A camera mast stands on a flat bench frame that may be drilled to suit, and this piece holds its lower tube upright, 100 a year, indoors. The tube is 19 mm outside with a 2 mm wall, and its lower end sits 6 mm above the frame; someone may knock the camera, 824 mm up, with 20 N, and the tube should come out again for transport.

The knock gives 20 N × 0.824 m = 16.5 N m at the frame. I turn a flanged socket from 6061-T6 and anodise it black.

The flange is 80 mm across and 8 mm thick, with four holes for M6 on a 60 mm circle. Their rows are 42 mm apart, so a bolt sees about 16.5 / (2 × 0.042) = 195 N.

The hub is 34 mm across and reaches 50 mm high, which grips the tube over 44 mm. Its bore is 19.3 mm, so drawn tube slides in without fitting. Two M5 set screws at right angles, 35 mm up, push the tube against the opposite wall and take out the play in both directions; the 7.3 mm wall gives them enough thread.

The tube stands on a step 6 mm above the base, and a 14 mm hole runs on through the floor.

The part in build123d (millimetres):

```python
"""Mast foot."""

from collections import namedtuple
from math import cos, radians, sin
from build123d import *

LEAD = 0.5
LOOSE = 0.3
MAST_LOWER = (19, 2, 6, 570)
MAST_FOOT = (80, 8, 34, 50, 60)  # flange, its thickness, hub, its height, bolt circle
TRIPOD = 6.35
PITCH = {2: 0.4, 2.5: 0.45, 3: 0.5, 4: 0.7, 5: 0.8, 6: 1, TRIPOD: 1.27, 8: 1.25, 12: 1, 20: 1.5}
CLEAR = {2: 2.4, 2.5: 2.9, 3: 3.4, 4: 4.5, 5: 5.5, 6: 6.6, 8: 9}
Holes = namedtuple("Holes", "places d depth kind sink counter fine", defaults=("drill", 0, None, None))


def polar(r, angle):
    return r * cos(radians(angle)), r * sin(radians(angle))


def circle_of(pcd, z, angles, down=False):
    """Places on a bolt circle."""
    return [Pos(*polar(pcd / 2, a), z) * Rot(180 * down, 0, 0) for a in angles]


def radial(d, z, angles=(45, 135, 225, 315)):
    """Places round a barrel, looking outward."""
    return [Rot(0, 0, a) * Pos(d / 2, 0, z) * Rot(0, 90, 0) for a in angles]


def half_section(points):
    """The sketch of a round piece, from (diameter, z) points."""
    with BuildSketch(Plane.XZ) as sketch:
        with BuildLine():
            Polyline([(d / 2, z) for d, z in points], close=True)
        make_face()
    return sketch.sketch


def steps(start, *lands, inside=False, lead=LEAD):
    """The (diameter, z) line of a stepped shaft or bore from (diameter, up to z) lands, with a lead-in on each open edge."""
    line, way = [], -1 if inside else 1
    for k, (d, end) in enumerate(lands):
        rises = [way * (d - lands[i][0]) / 2 if 0 <= i < len(lands) else 2 * lead for i in (k - 1, k + 1)]
        low, high = (min(lead, max(rise, 0) * 0.6) for rise in rises)
        line += [(d - 2 * way * low, start), (d, start + low)] if low else [(d, start)]
        line += [(d, end - high), (d - 2 * way * high, end)] if high else [(d, end)]
        start = end
    return line


def turned(outside, inside=None):
    """The half section between an outside and an inside line."""
    return half_section(outside + (inside or [(0, outside[0][1]), (0, outside[-1][1])])[::-1])


def drill(*patterns):
    """Cuts hole patterns in the piece being built. Under a thread the tap drill runs on by three pitches."""
    for h in patterns:
        line = [(h.d, 0)]
        if h.sink:
            line = [(h.sink + 2, h.sink / 2), (h.sink + 2, 1), (h.d, (h.d - h.sink) / 2)]
        if h.counter:
            line = [(h.counter[0], 0), (h.counter[0], -h.counter[1]), (h.d, -h.counter[1])]
        line.append((h.d, -h.depth))
        if h.kind == "tap":
            pitch = h.fine or PITCH[h.d]
            line += [(h.d - pitch, -h.depth), (h.d - pitch, -h.depth - 3 * pitch)]
        cutter = revolve(turned(line), Axis.Z, mode=Mode.PRIVATE)
        with Locations(*h.places):
            add(cutter, mode=Mode.SUBTRACT, clean=False)


def mast_foot_profile():
    flange, thick, hub, height, _ = MAST_FOOT
    return steps(0, (flange, thick), (hub, height)), steps(0, (14, MAST_LOWER[2]), (MAST_LOWER[0] + LOOSE, height), inside=True)


def mast_foot_holes():
    return [Holes(circle_of(MAST_FOOT[4], MAST_FOOT[1], (45, 135, 225, 315)), CLEAR[6], MAST_FOOT[1]),
            Holes(radial(MAST_FOOT[2], MAST_FOOT[3] - 15, (0, 90)), 5, 9, "tap")]


with BuildPart() as foot:
    revolve(turned(*mast_foot_profile()), Axis.Z)
    drill(*mast_foot_holes())

result = foot.part
```
